An air regulator behind a cabinet's front panel is set now and then, and this lid covers its access hole in between; it is put on and taken off by hand, without tools. The hole is 54 mm wide in 2 mm sheet, and the regulator's 22 mm knob stands on its axis, ending 1 mm behind the sheet. A robot arm sweeps past 4.7 mm in front of the panel, and a stacker head's underplate begins 31 mm above the hole's centre. Directly behind the sheet runs a beam, its underside 27 mm above that centre, level with the hole's top edge. The lid is wiped with 70% ethanol, and at three to a machine 180 are needed a year.

To come off without tools, the lid snaps in. Its collar, 53.6 mm across and 1.2 mm thick, enters the 54 mm hole and surrounds the knob. Three barbs stand 0.35 mm beyond the hole's edge and catch behind the 2 mm sheet. Slots 1.6 mm high separate the collar from the disc at each barb, so each sits in the middle of a span that can flex; joined to the disc all round, the collar would be too stiff to give way. The barbs are ramped on both sides, for pushing in and for pulling out. The collar passes 0.2 mm under the beam, but a barb at the very top would press on the beam instead of catching, so the lid goes in with its ear level, to either side.

The disc is 60 mm across, which covers the hole by 3 mm all round and stays below the underplate. At 2.2 mm thick it leaves the robot's arm 2.5 mm. An ear at one side is hollowed 1.2 mm underneath for a fingernail.

The slots and barbs are undercuts that would need moving cores in a mould, too much tooling for 180 a year. The lid is therefore printed in PA12, a tough nylon that suits snaps, and painted.

The model, in build123d:

```python
"""Lid. Snaps over the regulator by three ramped barbs on springy spans of its collar; a fingernail lifts its ear."""

from build123d import *

PANEL_T = 2
LID_R = 30
LID_HOLE = 54
BARB = 0.35
ON = (Align.CENTER, Align.CENTER, Align.MIN)
CUT = Mode.SUBTRACT
XY = Plane.XY
XZ = Plane.XZ


def polygon(corners):
    """An outline; a third number rounds that corner."""
    with BuildSketch() as shape:
        Polygon(*[c[:2] for c in corners], align=None)
        for x, y, r in (c for c in corners if len(c) > 2):
            fillet(shape.vertices().sort_by_distance((x, y, 0))[0], r)
    return shape.sketch


def pad(shape, low, high, mode=Mode.ADD, plane=XY):
    """Extrudes a sketch, or a list of corners, from low to high over the plane."""
    extrude(plane.offset(low) * (polygon(shape) if isinstance(shape, list) else shape), high - low, dir=plane.z_dir, mode=mode)


def box(x0, x1, y0, y1, low, high, r=0, mode=Mode.ADD, plane=XY):
    pad([(x, y, r) if r else (x, y) for x, y in ((x0, y0), (x1, y0), (x1, y1), (x0, y1))], low, high, mode, plane)


def boss(d, low, high, x=0, y=0, mode=Mode.ADD, plane=XY):
    with Locations(plane.location * Pos(x, y, low)):
        Cylinder(d / 2, high - low, align=ON, mode=mode)


r, catch = LID_HOLE / 2, -PANEL_T
with BuildPart() as lid:
    boss(2 * LID_R, 0, 2.2)
    boss(14, 0, 2.2, LID_R)
    box(LID_R + 2, LID_R + 8, -8, 8, 0, 1.2, mode=CUT)
    boss(LID_HOLE - 0.4, -6, 0)
    boss(LID_HOLE - 2.8, -6, 0, mode=CUT)
    for angle in (0, 120, 240):
        side = XZ.rotated((0, 0, angle))
        box(r / 2, r, catch + 0.4, 0, -20, 20, mode=CUT, plane=side)
        pad([(r - 1, catch), (r, catch), (r + BARB, catch - 0.5), (r + BARB, catch - 1), (r - 1, -6)], -2, 2, plane=side)

result = lid.part
```
